Behind a servo motor's rear bearing, this piece carries the board that reads a spinning code disc, and the dust cap over it. Heights run back from the motor's mounting face: the motor body offers a flat at 46, a 27.97 mm neck that ends at 48.5 and M3 threads at (±18.2, 0); the board's underside lies at 51.5, with 2 mm dowels at (±11.2, -11.9), M2 screws at (±9, -16) and solder tails 0.8 long at y = -18.9. The cap has a 43.1 bore, a 46 mm outside, a rim at 50.7 and three M2.5 screws 19.3 from the axis, one on +y and the others 120° to either side of it, and a 10 mm hub turns through the middle; 20,000 a year, opened now and then for repair.

Position matters here more than strength, because the board's read head must sit under a narrow track. A turned part gives a true recess and two parallel faces. Free-cutting steel machines quickly and keeps its M2 and M2.5 threads through repeated repairs; nickel plating stops rust.

The 28 mm recess fits the neck with 0.03 mm of play, so the base can sit 0.015 mm off centre at most from that fit. It ends 0.2 mm above the neck, which leaves the flat at 46 as the only seat. Two reamed holes take the dowels and place the board independently of its screws.

A pocket 1.8 mm deep under the board clears the solder tails by 1 mm. Its floor is still 1 mm thick over the recess. The 42.8 mm step centres the cap, and its ledge at 50.5 stays 0.2 mm clear of the cap's rim. The 13 mm hole gives the hub 1.5 mm all round.

The part in FreeCAD (millimetres):

```python
"""Encoder base."""

import math

import FreeCAD as App
import Part
from FreeCAD import Vector

LEAD_IN = 0.4
PLATFORM_Z = 46
NECK_D = 28
NECK_END = 48.5
ENCODER_D, ENCODER_TOP, ENCODER_STEP_D, ENCODER_STEP_H, ENCODER_HOLE, ENCODER_SCREW_R = 46, 51.5, 42.8, 1, 13, 18.2
RELIEF_POCKET, RELIEF_POCKET_R = (11, -10, -20.6, 1.8), 3  # under the detector board: width, from, to, depth
DETECTOR_SCREW = (9, -16)
DOWEL_D = 2
DOWEL_AT = (11.2, -11.9)
HOLDER_SCREW_R = 19.3
HOLDER_SCREWS = 3
CLEARANCE = {2: 2.4, 2.5: 2.9, 3: 3.4}


def polar(radius, angle):
    return radius * math.cos(math.radians(angle)), radius * math.sin(math.radians(angle))


ENCODER_SCREWS = [(ENCODER_SCREW_R, 0), (-ENCODER_SCREW_R, 0)]
HOLDER_HOLES = [polar(HOLDER_SCREW_R, 90 + 360 / HOLDER_SCREWS * k) for k in range(HOLDER_SCREWS)]
DETECTOR_SCREWS = [(side * DETECTOR_SCREW[0], DETECTOR_SCREW[1]) for side in (1, -1)]
DOWELS = [(side * DOWEL_AT[0], DOWEL_AT[1]) for side in (1, -1)]


def half_section(points):
    """A face of (radius, z) points, to revolve about Z."""
    corners = [Vector(r, 0, z) for r, z in points]
    return Part.Face(Part.makePolygon(corners + corners[:1]))


def encoder_base_outside():
    """(radius, z) from the top face, over the step that centres the cap, to the underside."""
    rim, step, ledge = ENCODER_D / 2, ENCODER_STEP_D / 2, ENCODER_TOP - ENCODER_STEP_H
    return [(step - LEAD_IN, ENCODER_TOP), (step, ENCODER_TOP - LEAD_IN), (step, ledge), (rim, ledge), (rim, PLATFORM_Z + LEAD_IN), (rim - LEAD_IN, PLATFORM_Z)]


def encoder_base_bore():
    """The recess that centres the base on the frame's neck, and the hub's way."""
    recess = NECK_END + 0.2
    return [(NECK_D / 2 + LEAD_IN, PLATFORM_Z), (NECK_D / 2, PLATFORM_Z + LEAD_IN), (NECK_D / 2, recess), (ENCODER_HOLE / 2, recess), (ENCODER_HOLE / 2, ENCODER_TOP)]


width, start, end, depth = RELIEF_POCKET
base = half_section(encoder_base_outside() + encoder_base_bore()).revolve(Vector(0, 0, 0), Vector(0, 0, 1), 360)

pocket = Part.makeBox(width, start - end, depth + 1, Vector(-width / 2, end, ENCODER_TOP - depth))
uprights = [e for e in pocket.Edges if e.BoundBox.ZLength > depth]
cutters = [pocket.makeFillet(RELIEF_POCKET_R, uprights)]

for spots, diameter in ((ENCODER_SCREWS, CLEARANCE[3]), (HOLDER_HOLES, 2.5), (DETECTOR_SCREWS, 2), (DOWELS, DOWEL_D)):
    for x, y in spots:
        cutters.append(Part.makeCylinder(diameter / 2, ENCODER_TOP - PLATFORM_Z + 2, Vector(x, y, PLATFORM_Z - 1)))

result = base.cut(cutters).removeSplitter()
Part.show(result)
```
